Please design the lower housing of an engraver's X axis. All sizes are from the centre of its underside, with the laser in front at -y.

A cover lies on it at height 37, with 2.9 mm screws from above at (±66.4, ±14.3). It has a 2.54 mm hole at (-70, -9.3) and a slot at (70, -9.3), which must set the two square. Two 5 mm rods, 124 long, lie along x at y ±10, height 31, dropped in from above; rubber pads under the cover hold them down. The slide on them is 32 long and needs stops after 84 mm of travel.

The drive's steel base sits at height 3. It takes M2.5 countersunk screws from below at x 28.7 and -46.3, and has 3 mm locating holes at x 19.7 and -34.3. Its 25 mm motor, axis at height 13, fills x 43.7 to 57.7. With its end spring and its plug socket the drive reaches from x -66 to 63.1, 10 mm wide at both ends.

The slide's arm leaves through the front at height 22 to 28, sweeping x -56 to 54. Stops take 9 N.

Keep within 20 mm in front and 18 behind. Below height 12, keep within 69.5 of the centre along x.

Everything but the drive's two screws goes in from above, so an open tub suits both assembly and moulding. It is flame-retardant ABS with 2 mm walls, 139 x 35 mm at the rim. Walls that taper by 1.5° release from the mould and keep the lower part inside the 69.5 mm limit.

Four notched seats carry the rods. Their inner faces are 116 mm apart, which is 84 mm of travel plus the 32 mm slide, so the seats are the stops as well. Each runs into the side wall, which backs it against the 9 N.

The motor's radius is 12.5 mm and its axis lies at 13 mm, so it would foul a 2 mm floor. It lies in a window instead. Two raised pads with pegs carry the drive's base.

The front is open above a 4 mm sill, and leaves at least 1.8 mm beside the arm at its ends of travel. The opening's sides slope, so the mould can close there without a slide. Ears outside the chamfered corners take the cover's screws, and two 2.4 mm dowels align it.

CAD program (CadQuery, mm):

```python
"""Bridge tub."""

from math import cos, radians, sin, tan
import cadquery as cq

WALL = 2
DRAFT = 0.5  # degrees, on the seats, ears, dowels and pilot holes
PILOT_D = 2.3
LEAD_IN = 0.4  # on the dowels' tips
FIELD, BEAM_X = 80, 8
OVERTRAVEL = (3, 1)
X_FIELD = (-BEAM_X - FIELD / 2, -BEAM_X + FIELD / 2)
X_STOPS = (X_FIELD[0] - OVERTRAVEL[0], X_FIELD[1] + OVERTRAVEL[1])
ROD_D = 5
X_GUIDE_L = 32
X_SPAN = FIELD + sum(OVERTRAVEL) + X_GUIDE_L  # between the rod seats, which are the hard stops
SEAT_T, SEAT_HALF_W, SEAT_HORN = 1.8, 3.7, 1
MOTOR_L = 14
MOTOR_WINDOW_W = 15
BRACKET_W = 10
BRACKET_T = 1.5
BRACKET_SCREWS = (15, 90)
BRACKET_PEGS = (24, 78)
BRACKET_PEG_D = 3
PAD_H = 1
BRACKET_CLEAR = 2.9
SINK_D = 5.6
SINK_BELOW = 0.1
NUT_START = 2  # from the motor's face to the slide's nut housing, with the slide at the stop by the motor
TUB_L = 139
TUB_CHAMFER = 9
TUB_R = 3
TUB_DRAFT = 1.5
TUB_W, TUB_H = 35, 37
TUB_GAP, SHUT_OFF = ((49.5, 4), (57.6, 20)), 5  # opening in front: half width and height at its sill and its knee, and its upper sides in degrees
EARS, EAR_D, EAR_H = [(x, y) for x in (-66.4, 66.4) for y in (-14.3, 14.3)], 6.2, 9
DOWELS = [(x, -9.3) for x in (-70, 70)]
DOWEL_D = 2.4
DOWEL_TAB_D = 4.4
X_ROD_Y, X_ROD_Z = 10, 31
X_POCKET = 0.7
X_MOTOR_X = BEAM_X + X_STOPS[1] + X_POCKET + NUT_START
LEAN = tan(radians(DRAFT))


def rounds(points, z, d, height, draft=DRAFT):
    """Round bosses or holes that are d across at level z."""
    cone = cq.Solid.makeCone(
        d / 2,
        d / 2 - abs(height) * tan(radians(draft)),
        abs(height),
        dir=cq.Vector(0, 0, 1 if height > 0 else -1),
    )
    return (
        cq.Workplane("XY", origin=(0, 0, z))
        .pushPoints(points)
        .eachpoint(lambda loc: cone.moved(loc), useLocalCoordinates=True)
    )


def pilots(points, z, depth, d=PILOT_D):
    """Cored holes for tapping screws, d across at half their depth."""
    return rounds(points, z, d + abs(depth) * LEAN, depth)


def span(middle, width):
    return middle - width / 2, middle + width / 2


def notch(origin, d, length, depth, slope=3):
    """A U-shaped notch with sloping sides, along x: its round bottom is centred on the origin, and it opens upwards."""
    r, a = d / 2, radians(slope)
    foot = (r * cos(a), -r * sin(a))
    top = foot[0] + (depth - foot[1]) * tan(a)
    return (
        cq.Workplane("YZ", origin=origin)
        .moveTo(*foot)
        .lineTo(top, depth)
        .lineTo(-top, depth)
        .lineTo(-foot[0], foot[1])
        .threePointArc((0, -r), foot)
        .close()
        .extrude(length / 2, both=True)
    )


def drive_seat(body, motor_x):
    """Two pads with pegs on a floor, and countersunk holes from below, for the drive bracket at motor_x; its motor lies in a window."""
    window = (
        cq.Workplane("XY", origin=(motor_x + MOTOR_L / 2, 0, 0))
        .rect(MOTOR_L + 0.6, MOTOR_WINDOW_W)
        .extrude(WALL)
        .edges("|Z")
        .fillet(2)
    )
    body = body.cut(window)
    for screw, peg in zip(BRACKET_SCREWS, BRACKET_PEGS):
        screw_at, peg_at = (motor_x - screw, 0), (motor_x - peg, 0)
        pad = (
            cq.Workplane("XY", origin=(motor_x - (screw + peg) / 2, 0, WALL))
            .slot2D(abs(peg - screw) + BRACKET_W, BRACKET_W)
            .extrude(PAD_H, taper=3)
        )
        mouth = SINK_D + 2 * SINK_BELOW
        hole = cq.Workplane("XY").center(*screw_at).circle(BRACKET_CLEAR / 2).extrude(WALL + PAD_H)
        body = (
            body.union(pad)
            .union(rounds([peg_at], WALL + PAD_H, BRACKET_PEG_D - 0.25, BRACKET_T + 0.5, 2))
            .cut(rounds([screw_at], 0, mouth, (mouth - BRACKET_CLEAR) / 2, 45))
            .cut(hole)
        )
    return body


def tub_outline(inset):
    return (
        cq.Sketch()
        .rect(TUB_L - 2 * inset, TUB_W - 2 * inset)
        .vertices()
        .chamfer(TUB_CHAMFER - 2 * inset * tan(radians(22.5)))
        .reset()
        .vertices()
        .fillet(TUB_R - inset)
        .reset()
    )


def tub_gap():
    """The opening through which the carriage reaches the laser, drawn in front view."""
    half, knee = TUB_GAP[1]
    side = [*TUB_GAP, (half + (TUB_H - knee) * tan(radians(SHUT_OFF)), TUB_H)]
    return (
        cq.Workplane("XZ", origin=(0, -TUB_W / 2 + WALL + 1.2, 0))
        .polyline([*side, *[(-x, z) for x, z in reversed(side)]])
        .close()
        .extrude(2 * WALL)
    )


rim = cq.Workplane("XY", origin=(0, 0, TUB_H))

tub = rim.placeSketch(tub_outline(0)).extrude(-TUB_H, taper=TUB_DRAFT)
for x, y in EARS:
    ear = (
        cq.Workplane("XY", origin=(x - (1 if x > 0 else -1), y - (1 if y > 0 else -1), TUB_H))
        .slot2D(2 * 2**0.5 + EAR_D, EAR_D, 45 if x * y > 0 else -45)
        .extrude(-EAR_H, taper=DRAFT)
    )
    tub = tub.union(ear)
for x, y in DOWELS:
    tab = (
        cq.Workplane("XY", origin=(x - (1.5 if x > 0 else -1.5), y, TUB_H))
        .slot2D(3 + DOWEL_TAB_D, DOWEL_TAB_D)
        .extrude(-WALL, taper=3)
    )
    tub = tub.union(tab)

tub = (
    tub.cut(rim.placeSketch(tub_outline(WALL)).extrude(WALL - TUB_H, taper=TUB_DRAFT))
    .union(rounds(DOWELS, TUB_H, DOWEL_D, WALL))
    .union(rounds(DOWELS, TUB_H + WALL, DOWEL_D - 2 * WALL * LEAN, LEAD_IN, 45))
    .cut(pilots(EARS, TUB_H, -EAR_H))
    .cut(tub_gap())
)

for x in span(0, X_SPAN + SEAT_T):
    for side in (-1, 1):
        inner, outer = X_ROD_Y - SEAT_HALF_W, TUB_W / 2 - WALL + 0.6
        seat = (
            cq.Workplane("XY", origin=(x, side * (inner + outer) / 2, WALL))
            .rect(SEAT_T, outer - inner)
            .extrude(X_ROD_Z + SEAT_HORN - WALL, taper=DRAFT)
        )
        tub = tub.union(seat).cut(notch((x, side * X_ROD_Y, X_ROD_Z), ROD_D, SEAT_T, SEAT_HORN))

result = drive_seat(tub, X_MOTOR_X)
```
